Condensate from an air conditioner's coil has to be caught and led out by gravity while the unit hangs level. Take the unit's centre line, front face and underside as datum. Cold tubes and pipes reach from -355 to +333 mm across. The fins' lower edge is 17 mm up, and so are the tongues of the coil's two end sheets, which span 20 to 196 mm from the front. Beyond the tongues, the sheets' shoulders at 46 mm are to hold the part down.

The space is 746 mm wide and 213 mm deep, and at least 5 mm underneath is kept for insulation. The outlet passes through a 27.5 mm hole in the right end face, at 375 mm across, 59 mm from the front and 22 mm up. It takes a clamped hose for 26 mm pipe and needs 20 mm of length outside. Production is 20,000 a year.

A tray with its outlet in one piece has no joint to leak, and 20,000 a year pays for a mould. I choose high-impact polystyrene, injection moulded with 2.5 mm walls and 2 degrees of draft.

The tray is 726 by 192 mm at the rim, wide enough for the outermost bends to drip inside it. The rim is at 46 mm, under the shoulders of the end sheets. The floor falls 4 mm from left to right. Inside it lies about 15 mm up at the high end, which keeps it below the fins at 17 mm, and its underside is nowhere lower than 8.5 mm.

A slide in the mould forms the stub, which stands 25 mm out of the end face. Draft makes it 25.7 mm at the face and 25.2 mm at its tip, a little under 26, so the hose relies on its clamp. The bore is 19.6 mm or more. Its lowest point is about 1 mm above the floor, because the stub's wall has to stay within the tray's depth; a thin film of water remains.

CAD program (CadQuery, mm):

```python
"""Drain pan."""

import cadquery as cq

WIDTH = 750
END = WIDTH / 2
STUB_Y, STUB_Z, STUB_OUT = 59, 22, 25
STUB_D, STUB_BORE = 26, 20  # as VP20 drain pipe
PAN_X, PAN_Y, PAN_TOP, PAN_FLOOR, PAN_FALL, PAN_WALL = 363, (12, 204), 46, 8.5, 4, 2.5
LEFT = cq.Vector(-1, 0, 0)


def pan_form(inset=0):
    """The pan's outside, or with an inset its inside: the floor falls toward the stub."""
    outline = (
        cq.Sketch()
        .rect(2 * (PAN_X - inset), PAN_Y[1] - PAN_Y[0] - 2 * inset)
        .vertices()
        .fillet(10 - inset)
    )
    floor = PAN_FLOOR + inset
    below = (
        cq.Workplane("XZ")
        .polyline([(-PAN_X, -1), (PAN_X, -1), (PAN_X, floor), (-PAN_X, floor + PAN_FALL)])
        .close()
        .extrude(PAN_Y[1] + 1, both=True)
    )
    return (
        cq.Workplane("XY", origin=(0, sum(PAN_Y) / 2, PAN_TOP))
        .placeSketch(outline)
        .extrude(-PAN_TOP, taper=2)
        .cut(below)
        .faces("<Z")
        .edges()
        .fillet(3 - inset)
    )


stub_end = cq.Vector(END + STUB_OUT, STUB_Y, STUB_Z)
length = END + STUB_OUT - PAN_X + PAN_WALL
stub = cq.Solid.makeCone(STUB_D / 2 - 0.4, STUB_D / 2, length, stub_end, LEFT)
bore = cq.Solid.makeCone(
    STUB_BORE / 2 + 0.2, STUB_BORE / 2 - 0.2, length + PAN_WALL, stub_end, LEFT
)

result = (
    pan_form()
    .union(stub)
    .cut(bore)
    .cut(pan_form(PAN_WALL))
    .faces(">X")
    .edges(cq.selectors.RadiusNthSelector(-1))
    .chamfer(1)
)
```
